We need the grip of a video plug that is pulled by hand with up to 40 N, 10,000 a year. In mm behind the rear face of the plug's 30.8 x 12.5 x 0.8 flange, the plug's boss, 19.3 wide and 10.7 high, runs to 4.1 and a metal can 15.6 wide and 11.3 high to 27.7, where a 5.8 cable leaves it; the can has 3.5 holes at 10.7 and 20.7, 3.5 either side of the axis, above and below, each opening into a pocket 1.65 deep. Two screws 25.0 apart pass through 3.1 holes in the flange: each has a 3.8 shank and a 5.3 collar, 1.5 long, which touches the flange when driven home, must slide back 4.5 and then be held, and goes in from behind, and each carries a 7.4 knob that starts at 35.1.

The collars have to pass in once and then stay, which calls for a soft material. The hood is TPE, moulded over the plug, can and cable.

Each screw bore has a 5.5 mm chamber behind the flange, then a 40° ramp to a 4 mm throat. The collar stretches the throat by about a third on its way in, then catches on the ramp after 4.5 mm of travel. The mould's core pin strips out over the same ramp. Behind the throat the bore widens to 4.7 mm to guide the collar in.

TPE fills the can's eight holes and pockets. These studs shear over 77 mm², so 40 N gives 0.52 MPa.

The body is 33 x 15.5 mm and ends 0.4 mm short of the knobs. Nine grooves, 0.4 mm deep, give grip; they start behind the collar chambers, where the side wall is only 1.25 mm. A 14.5 mm tail supports the cable between the knobs.

The part in FreeCAD (millimetres):

```python
"""VGA hood; x runs toward the cable from the hood's front, which lies 1.3 mm ahead of the flange's rear face."""

import FreeCAD as App
import Part
from FreeCAD import Vector
from math import cos, radians, sin, tan

DRAFT = 1
PLAY = 0.1
BLEND = 0.5
SIDES = (1, -1)
VGA_CABLE = 5.8
D_R, D_SLOPE = 2.6, 10
PLATE_W, PLATE_H, PLATE_R, PLATE_T, PLATE_X, JACK_PITCH = 30.8, 12.5, 1, 0.8, 0.5, 25
BACK_W = 19.3
BACK_H = 10.7
BACK_X = 5.4
CAN_X = 2.4
CAN_END = 29
CAN_W = 15.2
CAN_T = 0.3
CAN_LAP = 1.5
CAN_Y, CAN_TOP = (CAN_T + PLAY) / 2, BACK_H / 2 + CAN_T  # each half lies off centre, so that one side wall laps the other half's
ANCHORS, ANCHOR_D, ANCHOR_Z = [(x, y) for x in (12, 22) for y in (-3.5, 3.5)], 3.5, 4  # studs of the hood, through the can's holes into the pockets behind them
HOOD_L, HOOD_W, HOOD_H, HOOD_R, TAIL_D, TAIL_L, TAIL_BLEND = 36, 33, 15.5, 2, 14.5, 10, 1
GROOVE_X, GROOVE_PITCH, GROOVES, GROOVE_W, GROOVE_DEEP = 10, 2.5, 9, 1, 0.4
FIELD_Y, MARK = (2.5, 12.5), (0.7, 1.5)
SHANK_D = 3.8
COLLAR_D = 5.3
COLLAR_L = 1.5
TRAVEL = 4.5
THROAT_RAMP, THROAT_L, BORE_MOUTH = 40, 4, 4.7

O, X, Z = Vector(0, 0, 0), Vector(1, 0, 0), Vector(0, 0, 1)


def rectangle(width, height, x=0, y=0):
    """The corners of a rectangle about (x, y)."""
    return [(x + i * width / 2, y + j * height / 2) for i, j in ((-1, -1), (1, -1), (1, 1), (-1, 1))]


def bar(points, radius, start, end):
    """A bar along x with the given (y, z) corners, its long edges round."""
    corners = [Vector(start, y, z) for y, z in points]
    solid = Part.Face(Part.makePolygon(corners + corners[:1])).extrude(X * (end - start))
    return solid.makeFillet(radius, [e for e in solid.Edges if e.BoundBox.XLength > PLAY])


def pillow(length, width, height, corner, edge):
    """A block about the origin, drafted both ways from the parting line, with round edges."""
    top = height / 2
    flare = top * tan(radians(DRAFT))

    def slab(long, wide):
        """A straight piece with drafted ends."""
        points = [
            Vector(-long / 2, -wide / 2, 0),
            Vector(long / 2, -wide / 2, 0),
            Vector(long / 2 - flare, -wide / 2, top),
            Vector(flare - long / 2, -wide / 2, top),
        ]
        return Part.Face(Part.makePolygon(points + points[:1])).extrude(Vector(0, wide, 0))

    pieces = [slab(width, length - 2 * corner).rotated(O, Z, 90)]
    for i, j, turn in ((1, 1, 0), (-1, 1, 90), (-1, -1, 180), (1, -1, 270)):
        cone = Part.makeCone(corner, corner - flare, top, O, Z, 90).rotated(O, Z, turn)
        pieces.append(cone.translated(Vector(i * (length / 2 - corner), j * (width / 2 - corner), 0)))
    half = slab(length, width - 2 * corner).multiFuse(pieces).removeSplitter()
    half = half.makeFillet(edge, [e for e in half.Edges if e.BoundBox.ZMin > top / 2])
    return half.fuse(half.mirror(O, Z)).removeSplitter()


def dee(width, height, radius):
    """The D of a D-sub shell, wide side up."""
    slope = radians(D_SLOPE)
    top = width / 2 - radius + radius * (1 + sin(slope)) / cos(slope)
    low = top - height * tan(slope)
    return [(top, height / 2), (-top, height / 2), (-low, -height / 2), (low, -height / 2)]


def plug_body():
    """The plug's outside: the flange, with the recess ahead of it, and the boss behind it."""
    flange = bar(rectangle(PLATE_W, PLATE_H), PLATE_R, 0, PLATE_X + PLATE_T)
    boss = bar(dee(BACK_W, BACK_H, D_R), D_R, PLATE_X, BACK_X)
    return flange.fuse(boss)


def anchors():
    """The hood's studs, which lock it to the plug."""
    length = CAN_TOP - ANCHOR_Z
    tip = ANCHOR_D / 2 - length * tan(radians(DRAFT))
    return [
        Part.makeCone(ANCHOR_D / 2, tip, length, Vector(x, y, side * CAN_TOP), Vector(0, 0, -side))
        for x, y in ANCHORS
        for side in SIDES
    ]


def vga_outside():
    """The outside of all that the hood is moulded over: plug, can and cable."""
    cable = Part.makeCylinder(VGA_CABLE / 2, 2 * HOOD_L - CAN_END, Vector(CAN_END, 0, 0), X)
    can_h = CAN_TOP + CAN_LAP + 2 * CAN_T
    half = bar(rectangle(CAN_W, can_h, CAN_Y, CAN_TOP - can_h / 2), 2 * CAN_T, CAN_X, CAN_END)
    can = half.fuse(half.rotated(O, X, 180))
    outside = plug_body().fuse(can).fuse(cable)
    for anchor in anchors():
        outside = outside.cut(anchor)
    return outside


def screw_bore():
    """A chamber for each collar, a throat that keeps it, with a ramp over which the core pin strips, and a tapered way in from behind."""
    front, wide, tight, slope = PLATE_X + PLATE_T, COLLAR_D / 2 + PLAY, SHANK_D / 2 + PLAY, tan(radians(THROAT_RAMP))
    ramp = front + COLLAR_L + TRAVEL - PLAY / slope
    throat = ramp + (wide - tight) / slope
    points = [(PLATE_X, 0), (PLATE_X, wide), (ramp, wide), (throat, tight), (throat + THROAT_L, tight),
              (HOOD_L, BORE_MOUTH / 2), (HOOD_L, 0)]
    profile = Part.makePolygon([Vector(x, y, 0) for x, y in points + points[:1]])
    bore = Part.Face(profile).revolve(O, X, 360)
    rims = [e for e in bore.Edges if e.isClosed() and ramp - PLAY < e.BoundBox.XMin < throat + PLAY]
    return bore.makeFillet(BLEND, rims)


groove = [GROOVE_X + k * GROOVE_PITCH for k in range(GROOVES)]
outer, inner = (pillow(2 * HOOD_L, HOOD_W - 2 * less, HOOD_H - 2 * less, HOOD_R + BLEND, HOOD_R - less) for less in (0, GROOVE_DEEP))
hood = outer.common(Part.makeBox(2 * HOOD_L, 2 * HOOD_W, 2 * HOOD_H, Vector(0, -HOOD_W, -HOOD_H)))

field = Part.makeBox(
    groove[7] - groove[3], FIELD_Y[1] - FIELD_Y[0], HOOD_R, Vector(groove[3], FIELD_Y[0], HOOD_H / 2 - HOOD_R / 2)
)  # plain field among the ribs
grip = field.multiFuse(
    [Part.makeBox(GROOVE_W, 2 * HOOD_W, 2 * HOOD_H, Vector(x - GROOVE_W / 2, -HOOD_W, -HOOD_H)) for x in groove]
).removeSplitter().cut(inner)
hood = hood.cut(grip)

# the tail, which blends into the back
tail_h = HOOD_R + TAIL_L
tail = Part.makeCone(
    TAIL_D / 2, TAIL_D / 2 - tail_h * tan(radians(DRAFT)), tail_h, Vector(HOOD_L - HOOD_R, 0, 0), X
)
joint = App.BoundBox(HOOD_L - HOOD_R, -HOOD_H / 2, -HOOD_H / 2, HOOD_L + PLAY, HOOD_H / 2, HOOD_H / 2)
hood = hood.fuse(tail)
hood = hood.makeFillet(TAIL_BLEND, [e for e in hood.Edges if joint.isInside(e.BoundBox)])
hood = hood.makeFillet(BLEND, [e for e in hood.Edges if e.BoundBox.XMin > HOOD_L + TAIL_L - PLAY])

hood = hood.cut(vga_outside())

# left by the pins that centre the cable
flare = HOOD_H / 2 * tan(radians(DRAFT))
sections = []
for z, grow in ((0, 0), (HOOD_H / 2, 2 * flare)):
    corners = [Vector(x, y, z) for x, y in rectangle(MARK[0] + grow, MARK[1] + grow, groove[-1])]
    sections.append(Part.makePolygon(corners + corners[:1]))
mark = Part.makeLoft(sections, True, True)
hood = hood.cut(mark).cut(mark.mirror(O, Z))

for side in SIDES:
    hood = hood.cut(screw_bore().translated(Vector(0, side * JACK_PITCH / 2, 0)))

result = hood.removeSplitter()
Part.show(result)
```
